On the underside of a chest's lid we need an anchor for the upper end of its stay. The pivot axis lies 10 mm off the underside and runs parallel to the lid's rear edge.

The lid has two pilots for 3.5 x 14 countersunk screws, 16 mm to either side of the pivot, on a line square to that edge. Seen from this line, the rivet's shoulder seats on a face 4.5 mm toward the middle of the chest. Its tail, 4 mm across, goes through 4 mm of metal toward the end wall and is peened there to 6 mm across and 2 high. The arm's eye, 13 mm across and 4 thick, turns next to the seat and must clear the bracket.

When someone drags at the open lid, the stay pulls with 460 N: 280 N of it away from the lid, the rest along it toward the hinges. Quantity: 20,000 a year.

The eye reaches to 3.5 mm from the lid, so whatever lies under it has to be thinner than that. I make the plate 3 mm thick, which leaves 0.5 mm. It is 46 x 16 mm, with a countersunk seat at each end, and the lug stands between the screws so that both share the pull. The eye pulls 6.7 mm to one side of their line and the plate's edge bears 8 mm to the other, so each holds 280 x (1 + 6.7 / 8) / 2 = 257 N. The part along the lid, 365 N at 10 mm height, adds about 90 N to one of them. That screw's hold in the board is to be tested.

The lug is 4 mm thick at the rivet and offset 2.5 mm from the screws' line, which puts its face where the shoulder seats. It narrows from 18 mm at the plate to a round top, and leaves the screwdriver free on both sides.

At this volume a zinc die-casting suits the shape. The lug has 0.8 degrees of draft a side, little enough for the rivet to seat, and its 4.2 mm hole is drilled.

The model, in FreeCAD:

```python
"""Lid bracket."""

import FreeCAD as App
import Part
from FreeCAD import Vector
from math import radians, tan

DRAFT = 2
PITCH = 32  # the cabinet maker's 32 mm hole system
SCREW_D = 3.5
SCREW_HOLE = 3.8
EYE_D = 13
BRACKET_L, BRACKET_W, BRACKET_T, LUG_T, LUG_OFFSET, LUG_DRAFT = 46, 16, 3, 4, 2.5, 0.8
LUG_H = 10
LUG_HOLE = 4.2
BRACKET_HOLES = [(x * PITCH / 2, 0) for x in (-1, 1)]


def prism(points, direction):
    return Part.Face(Part.makePolygon(points + points[:1])).extrude(direction)


def screw_seats(body, places):
    for x, y in places:
        hole = Part.makeCylinder(SCREW_HOLE / 2, BRACKET_T + 2, Vector(x, y, -1))
        sink = Part.makeCone(0, SCREW_D, SCREW_D, Vector(x, y, BRACKET_T - SCREW_D))
        body = body.cut(hole).cut(sink)
    return body


drilled = True

top = LUG_H + EYE_D / 2
root, tip = (LUG_T / 2 + z * tan(radians(LUG_DRAFT)) for z in (LUG_H, LUG_H - top))
foot = (EYE_D + 5) / 2
head = foot - top / tan(radians(80))

y = LUG_OFFSET - LUG_T
outline = prism(
    [Vector(-foot, y, 0), Vector(foot, y, 0), Vector(head, y, top), Vector(-head, y, top)],
    Vector(0, 2 * LUG_T, 0),
)
corners = [
    e for e in outline.Edges
    if abs(e.tangentAt(e.FirstParameter).y) > 0.99 and e.CenterOfMass.z > top / 2
]
outline = outline.makeFillet(EYE_D / 2, corners)
lug = prism(
    [
        Vector(-EYE_D, LUG_OFFSET - root, 0),
        Vector(-EYE_D, LUG_OFFSET + root, 0),
        Vector(-EYE_D, LUG_OFFSET + tip, top),
        Vector(-EYE_D, LUG_OFFSET - tip, top),
    ],
    Vector(2 * EYE_D, 0, 0),
).common(outline)

# drafted slot: a straight middle with half a cone at each end
r1 = BRACKET_W / 2
r2 = r1 - BRACKET_T * tan(radians(DRAFT))
end_x = (BRACKET_L - BRACKET_W) / 2
middle = prism(
    [
        Vector(-end_x, -r1, 0),
        Vector(-end_x, r1, 0),
        Vector(-end_x, r2, BRACKET_T),
        Vector(-end_x, -r2, BRACKET_T),
    ],
    Vector(2 * end_x, 0, 0),
)
half_cone = Part.makeCone(r1, r2, BRACKET_T, Vector(0, 0, 0), Vector(0, 0, 1), 180)
ends = [
    half_cone.rotated(Vector(0, 0, 0), Vector(0, 0, 1), angle).translated(Vector(x, 0, 0))
    for x, angle in ((-end_x, 90), (end_x, -90))
]
plate = middle.multiFuse(ends).removeSplitter()

bracket = plate.fuse(lug).removeSplitter()
# outer rim of the plate and the foot of the lug
rims = [e for e in bracket.Edges if all(abs(v.Z - BRACKET_T) < 1e-5 for v in e.Vertexes)]
bracket = bracket.makeFillet(0.6, rims)
bracket = screw_seats(bracket, BRACKET_HOLES)
if drilled:
    bracket = bracket.cut(
        Part.makeCylinder(
            LUG_HOLE / 2, 2 * LUG_T, Vector(0, LUG_OFFSET - LUG_T, LUG_H), Vector(0, 1, 0)
        )
    )

result = bracket
Part.show(result)
```
